Needed: the part that holds a rover's battery down and keeps it from moving sideways. Dry indoor use, six a year. Heights are from the face that the battery lies on, x and y from its centre.

- The battery is 110 mm long in x, 70 wide in y and 32 high, with 3 mm rounded edges.
- A foam pad, 8 mm thick when free and 50 mm long in x, goes between battery and strap. It should be squeezed by about 30 %.
- A power connector stands on the battery from x 34 to 50 mm and must stay free.
- M3 screws come up from below through 3.4 mm holes at x ±16, y ±48 mm. The seat there is flat out to y ±54 mm.
- The battery has to come out with one tool, worked from below.
- In a crash the battery pushes sideways with 43 N.

With screws from below and one tool, the threads have to be captive in the strap. I make it a hat of 1.5 mm aluminium 5052, laser-cut and bent, with clinch nuts in its feet.

The top's underside is 37.5 mm up. That leaves 5.5 mm for the 8 mm pad, a squeeze of 31 %. The legs stand 71.5 mm apart, 0.75 mm clear of the battery on each side. At 50 mm wide the strap covers the pad and ends 9 mm short of the connector.

If one leg alone takes the 43 N, 29 mm up where the battery's rounded edge begins, its root sees 43 × 29 / 18.75 = 67 MPa, which this alloy bears.

The feet reach out to y ±54 mm. Their 4.2 mm nut holes are drilled after bending, since the four bends would otherwise shift them against the screws.

The model, in FreeCAD:

```python
"""Battery strap."""

import FreeCAD as App
import Part
from FreeCAD import Vector

SIDES = (-1, 1)
CLINCH_HOLE = 4.2
BATTERY_W = 70
BATTERY_H = 32
TRAY_SHEET = 1.5
TRAY_BEND_R = 1.5
TRAY_W = 108
TRAY_PLAY = 0.75
STRAP_W, STRAP_SCREW = 50, (16, 48)
PAD_FITTED = 5.5
STRAP_IN = BATTERY_W + 2 * TRAY_PLAY
STRAP_H = BATTERY_H + PAD_FITTED
STRAP_HOLES = [(i * STRAP_SCREW[0], j * STRAP_SCREW[1]) for i in SIDES for j in SIDES]


def bend_edges(shape, heights):
    """The edges along x at these heights, without those at the ends of the feet."""
    edges = []
    for e in shape.Edges:
        c = e.CenterOfMass
        if abs(c.x) < 1e-4 and abs(c.y) < TRAY_W / 2 - 1e-4 and any(abs(c.z - h) < 1e-4 for h in heights):
            edges.append(e)
    return edges


inner = STRAP_IN / 2
outer = inner + TRAY_SHEET
end = TRAY_W / 2
top = STRAP_H + TRAY_SHEET

profile = [
    (-end, 0), (-inner, 0), (-inner, STRAP_H), (inner, STRAP_H), (inner, 0), (end, 0),
    (end, TRAY_SHEET), (outer, TRAY_SHEET), (outer, top), (-outer, top), (-outer, TRAY_SHEET), (-end, TRAY_SHEET),
]
points = [Vector(-STRAP_W / 2, y, z) for y, z in profile]
strap = Part.Face(Part.makePolygon(points + points[:1])).extrude(Vector(STRAP_W, 0, 0))

strap = strap.makeFillet(TRAY_BEND_R, bend_edges(strap, (TRAY_SHEET, STRAP_H)))
strap = strap.makeFillet(TRAY_BEND_R + TRAY_SHEET, bend_edges(strap, (0, top)))

holes = [Part.makeCylinder(CLINCH_HOLE / 2, 3 * TRAY_SHEET, Vector(x, y, -TRAY_SHEET)) for x, y in STRAP_HOLES]
strap = strap.cut(holes)

result = strap
Part.show(result)
```
